- A soft battery pack is strapped under the frame of a small quadcopter, and the craft lands on it. This part lies between the two.
- Datum: centre of the frame's underside, nose towards -Y.
- Pack: 17 mm wide, 45 mm long, centred at y 8.
- Four screw heads, 3.5 mm across and 1.3 mm high, stand down from the frame at x ±8, y ±8. They must not reach the pack.
- The frame has windows on its centre line: 8 mm wide from y -23.5 to -8, 10 mm wide from -4.5 to 4.5, and 8 mm wide from 8 to 22.5.
- A cable tie crosses the underside from y 25.2 to 27.8.
- Hard landing: about 5 N. The pack must not slide.
- 500 a year.

The screw heads lie above the pack's edges, so the pad has to hold the pack away from them and still give in a landing. Foam does both and grips the pack under the strap. It is cut from sheet and stuck to the frame.

It is 3 mm thick, so the foam can squash by 1.7 mm before a 1.3 mm head touches the pouch. A width of 12 mm passes between the heads with 0.25 mm on each side, and still reaches 1 mm past the widest window, so both long edges have metal to stick to.

The length is 36 mm, centred at y 6. It supports most of the pack and ends at y 24, just ahead of the cable tie. About 200 mm² of frame backs it, so 5 N presses with some 0.025 MPa. The foam's grade is to be settled by a landing test. Corners of 2 mm radius are slower to peel.

The part in FreeCAD (millimetres):

```python
"""Battery pad. Its origin is the centre of the face that meets the pack, at y 6 and 3 mm below the frame's underside; +Z points up to the frame."""

import FreeCAD as App
import Part
from FreeCAD import Vector

GRIP_W = 12
GRIP_L = 36
GRIP_T = 3
width = GRIP_W
length = GRIP_L
thickness = GRIP_T

pad = Part.makeBox(width, length, thickness, Vector(-width / 2, -length / 2, 0))
corners = [e for e in pad.Edges if abs(e.CenterOfMass.z - thickness / 2) < 1e-6]
pad = pad.makeFillet(2, corners)

result = pad
Part.show(result)
```
